Four small rollers on each conveyor carriage grip a 5 mm steel strip, the keel, and stop the carriage from tipping. Design the upright axle for one. It stands on a 5 mm plate with a 10 mm hole. The middle of the roller must be 19 mm above the plate, on a 608 bearing, 8 mm bore and 7 mm wide.

The axle must let a fitter shift the roller by up to 0.5 mm toward or away from the keel, then lock it. Where the rollers are set, the keel's lower edge runs 14 mm above the plate, and a spanner can only come in under it. The plate's hole can be reached from below. The load is 75 N sideways, and 700 N for a moment in a jam. Yearly need: 256.

Turning an eccentric is the simplest way to shift a roller by half a millimetre and hold it there. The axle has a 9.98 mm spigot in the plate's hole, set 0.5 mm off the journal's axis.

The spigot is 4.5 mm long in a 5 mm plate. An M6 screw from below, in a thread on the spigot's axis, therefore clamps the plate against the 16 mm body and does not bottom on the spigot. In a jam 700 N x 19 mm = 13 Nm tries to tip the axle, and that wide seat resists it.

The spanner flats, 13 mm across, lie 4.5 to 11.5 mm above the plate, 2.5 mm under the keel. Above them an 11.5 mm shoulder meets only the bearing's inner ring, 15.5 mm up. The journal is 7.98 mm with a circlip groove. It is turned from 303 bar, the spigot in jaws bored off centre.

The model, in build123d:

```python
"""Keeper axle. It stands in the base plate by an eccentric spigot; a spanner under the keel turns it, and a screw from below draws it tight."""

from build123d import *

BACK_H = 81
BEARING_W = 7
JOURNAL_D, SHOULDER_D = 7.98, 11.5
KEEPER_Z = -62
ECCENTRIC = 0.5
SPIGOT_D = 9.98
SPIGOT_L = 4.5
KEEPER_FLAT_L = 7
KEEPER_TAP_L = 11.5
KEEPER_DRILL_L = 14.5
AXLE_D = 16
AXLE_FLATS = 13
AXLE_NOSE = 4
AXLE_EDGE = 0.5
CLIP_D = 7.6
CLIP_GROOVE = 0.9
AXLE_TIP = 2.5
COARSE = {3: 0.5, 4: 0.7, 5: 0.8, 6: 1, 8: 1.25, 10: 1.5, 12: 1.75}
STANDING = (Align.CENTER, Align.CENTER, Align.MIN)
HANGING = (Align.CENTER, Align.CENTER, Align.MAX)


def turned(*profile):
    """A solid of revolution about z from (radius, z) corners."""
    with BuildPart(mode=Mode.PRIVATE) as part:
        with BuildSketch(Plane.XZ):
            Polygon(*profile, align=None)
        revolve(axis=Axis.Z)
    return part.part


def ring(outside, bore, z0, z1, edge=0):
    r, b = outside / 2, bore / 2
    if not edge:
        return turned((b, z0), (r, z0), (r, z1), (b, z1))
    return turned((b + edge, z0), (r - edge, z0), (r, z0 + edge), (r, z1 - edge), (r - edge, z1), (b + edge, z1), (b, z1 - edge), (b, z0 + edge))


def blind_thread(d, tapped, drilled):
    """What drill and tap take out below z = 0."""
    core = (d - COARSE[d]) / 2
    return turned((0, 0), (d / 2, 0), (d / 2, -tapped), (core, -tapped), (core, -drilled), (0, -drilled))


def journal(length):
    """A shoulder so long, and beyond it a roller's journal with its circlip groove."""
    with BuildPart(mode=Mode.PRIVATE) as part:
        Cylinder(SHOULDER_D / 2, length, align=STANDING)
        Cylinder(JOURNAL_D / 2, length + BEARING_W + AXLE_TIP, align=STANDING)
        chamfer(part.edges().sort_by(Axis.Z)[-1], AXLE_EDGE)
        add(ring(AXLE_D, CLIP_D, length + BEARING_W, length + BEARING_W + CLIP_GROOVE), mode=Mode.SUBTRACT)
    return part.part


KEEPER_AXLE_L = KEEPER_Z - BEARING_W / 2 + BACK_H


def axle(length, flat_length):
    """Body with spanner flats, and journal."""
    with BuildPart(mode=Mode.PRIVATE) as part:
        Cylinder(AXLE_D / 2, length - AXLE_NOSE, align=STANDING)
        add(journal(length))
        with Locations((0, 0, length - AXLE_NOSE)), GridLocations(AXLE_FLATS + 2, 0, 2, 1):
            Box(2, AXLE_D, flat_length, align=HANGING, mode=Mode.SUBTRACT)
    return part.part


with BuildPart() as part:
    add(axle(KEEPER_AXLE_L, KEEPER_FLAT_L))
    with Locations((-ECCENTRIC, 0, -SPIGOT_L)):
        Cylinder(SPIGOT_D / 2, SPIGOT_L, align=STANDING)
        chamfer(part.edges().sort_by(Axis.Z)[0], AXLE_EDGE)
        add(blind_thread(6, KEEPER_TAP_L, KEEPER_DRILL_L), rotation=(180, 0, 0), mode=Mode.SUBTRACT)

result = part.part
```
